A carrier for everything inside the dry hull, drawn out forward through a 154 mm bore. Datums: bulkhead's rear face and hull axis, in mm.

- Bulkhead: M4 threads 60 either side, at heights -24, 0 and 24.
- Tail support: top at -55, two M4 threads 735 aft, 30 either side.
- Battery: 370 x 86 x 58, 3.2 kg, centred 300 aft. Its hold-downs need M4 threads in the carrier's sides at 180 and 420, height -41; its end stops at 100 and 500, 29.5 either side.
- Two boards on M3 spacers, holes 90 x 74, centred at 564 and 673.
- Below: four ballast bars, 3.5 kg together, M5 pairs 76 apart, centred at 184, 336, 488 and 640, adjustable 10 each way.
- Two plastic slides below: M3 at 38, 368 and 698, 38.5 either side.

The bulkhead alone must hold it loaded. 30 a year.

A flat plate would sag when held by one end, so I bend a channel from 2 mm 5052 sheet. It is 98 mm wide with 24 mm sides, and all its holes are laser cut in the flat.

At the bulkhead the sides rise to 87 mm and turn outward into tabs with three M4 holes each. The sides slope down to 24 mm by 100 mm aft, where the section is weakest. Battery and ballast give (3.2 x 0.20 + 3.5 x 0.312) x 9.81 = 17 N m there. With about 3 N m for the rest, over 640 mm³, that is 31 MPa.

The tabs' corners lie 74 mm from the axis and pass the 77 mm bore radius. Ballast slots are 25.5 x 5.5 mm, for 10 mm each way. The slides' screws have 7 mm slots, as plastic grows more than aluminium. Sheet this thin holds less than three turns of M4, so the round holes in floor and side walls take clinched nuts and spacers.

The model, in CadQuery:

```python
"""Tray. X runs aft from the bulkhead's rear face, Z up from the tray's underside, 55 below the hull axis.

The constants give places along and above the hull from its nose tip and its underside; TRAY_X and TRAY_Z are the tray's origin there.
"""

import cadquery as cq

SIDES = (-1, 1)
CLEAR = {3: 3.4, 4: 4.5, 5: 5.5}  # ISO 273 medium
HULL_R = 90
HULL_Z = HULL_R
SHEET_T = 2
RING_X = 152
BULKHEAD_L = 28
TRAY_X, TRAY_Z, TRAY_L, TRAY_W, TRAY_H, BEND_R = RING_X + BULKHEAD_L, 35, 745, 98, 24, 2
TRAY_RELIEF, TRAY_GUSSET = 8, 100  # the side walls rise to the bulkhead, and carry the loaded sled from it
TRAY_TAB_Y, TRAY_TAB_H, TRAY_TAB_SCREW_Y, TRAY_TAB_PITCH = 67, 64, 60, 24
REST_X = 915
REST_SCREW_Y = 30
RUNNER_X = 548
RUNNER_SCREW_Y = 38.5
RUNNER_PITCH = 330
RUNNER_SLOT = 7
RUNNER_SCREWS = [(RUNNER_X + k * RUNNER_PITCH, s * RUNNER_SCREW_Y) for s in SIDES for k in (-1, 0, 1)]
BATTERY_X, BATTERY = 480, (370, 86, 58)
STRAP_XS = (BATTERY_X - 120, BATTERY_X + 120)
STRAP_SCREW_Z = TRAY_Z + 14
STOP_SCREW = (15, 29.5)
STOP_SCREWS = [(BATTERY_X + a * (BATTERY[0] / 2 + STOP_SCREW[0]), b * STOP_SCREW[1]) for a in SIDES for b in SIDES]
BALLAST_XS = [364 + 152 * k for k in range(4)]
BALLAST_PITCH = 76
BALLAST_SLOT = 25.5
BALLAST_SCREWS = [x + s * BALLAST_PITCH / 2 for x in BALLAST_XS for s in SIDES]
CLINCH_HOLE = 5.4
STANDOFF_D = 4.2
BOARD_HOLES = [(45 * a, 37 * b) for a in SIDES for b in SIDES]
CONTROL_X = 744
POWER_X = 853
BOARD_SCREWS = [(x0 + x, y) for x0 in (CONTROL_X, POWER_X) for x, y in BOARD_HOLES]


def trough(width, bottom, top, r):
    """A block along the tray, its two lower edges rounded."""
    return (
        cq.Workplane("YZ", origin=(TRAY_RELIEF, 0, 0))
        .center(0, (bottom + top) / 2)
        .rect(width, top - bottom)
        .extrude(TRAY_L - TRAY_RELIEF)
        .edges("|X and <Z")
        .fillet(r)
    )


TRAY_TAB_POINTS = [(s * TRAY_TAB_SCREW_Y, k * TRAY_TAB_PITCH) for s in SIDES for k in (-1, 0, 1)]
TAB_FOOT, TAB_TOP = HULL_Z - TRAY_Z - TRAY_TAB_H / 2, HULL_Z - TRAY_Z + TRAY_TAB_H / 2
TRAY_WALL_TOP = [(TRAY_L, TRAY_H), (TRAY_GUSSET, TRAY_H), (TRAY_RELIEF, TAB_TOP)]

inside = TRAY_W / 2 - SHEET_T
bend = SHEET_T + BEND_R  # outer radius

tray = trough(TRAY_W, 0, TAB_TOP, bend).cut(trough(2 * inside, SHEET_T, TAB_TOP, BEND_R))
tray = tray.cut(
    cq.Workplane("XZ").polyline([*TRAY_WALL_TOP[::-1], (TRAY_L, TAB_TOP)]).close().extrude(TRAY_W, both=True)
)

# tabs, bent outward
tab = (
    cq.Workplane("XY", origin=(0, 0, TAB_FOOT))
    .moveTo(TRAY_RELIEF, inside)
    .lineTo(bend, inside)
    .tangentArcPoint((0, inside + bend), relative=False)
    .lineTo(0, TRAY_TAB_Y)
    .lineTo(SHEET_T, TRAY_TAB_Y)
    .lineTo(SHEET_T, inside + bend)
    .tangentArcPoint((bend, inside + SHEET_T), relative=False)
    .lineTo(TRAY_RELIEF, inside + SHEET_T)
    .close()
    .extrude(TRAY_TAB_H)
)
tray = tray.union(tab).union(tab.mirror("XZ"))

tab_holes = (
    cq.Workplane("YZ")
    .pushPoints([(y, z + HULL_Z - TRAY_Z) for y, z in TRAY_TAB_POINTS])
    .circle(CLEAR[4] / 2)
    .extrude(SHEET_T)
)
strap_holes = (
    cq.Workplane("XZ")
    .pushPoints([(x - TRAY_X, STRAP_SCREW_Z - TRAY_Z) for x in STRAP_XS])
    .circle(CLINCH_HOLE / 2)
    .extrude(TRAY_W, both=True)
)
tray = tray.cut(tab_holes).cut(strap_holes)

floor = cq.Workplane("XY", origin=(-TRAY_X, 0, 0))
for points, diameter in ((STOP_SCREWS, CLINCH_HOLE), (BOARD_SCREWS, STANDOFF_D)):
    tray = tray.cut(floor.pushPoints(points).circle(diameter / 2).extrude(SHEET_T))
for points, length, width in (
    ([(x, 0) for x in BALLAST_SCREWS], BALLAST_SLOT, CLEAR[5]),
    (RUNNER_SCREWS, RUNNER_SLOT, CLEAR[3]),
    ([(REST_X, s * REST_SCREW_Y) for s in SIDES], CLEAR[4] + 3, CLEAR[4]),
):
    tray = tray.cut(floor.pushPoints(points).slot2D(length, width).extrude(SHEET_T))

result = tray
```
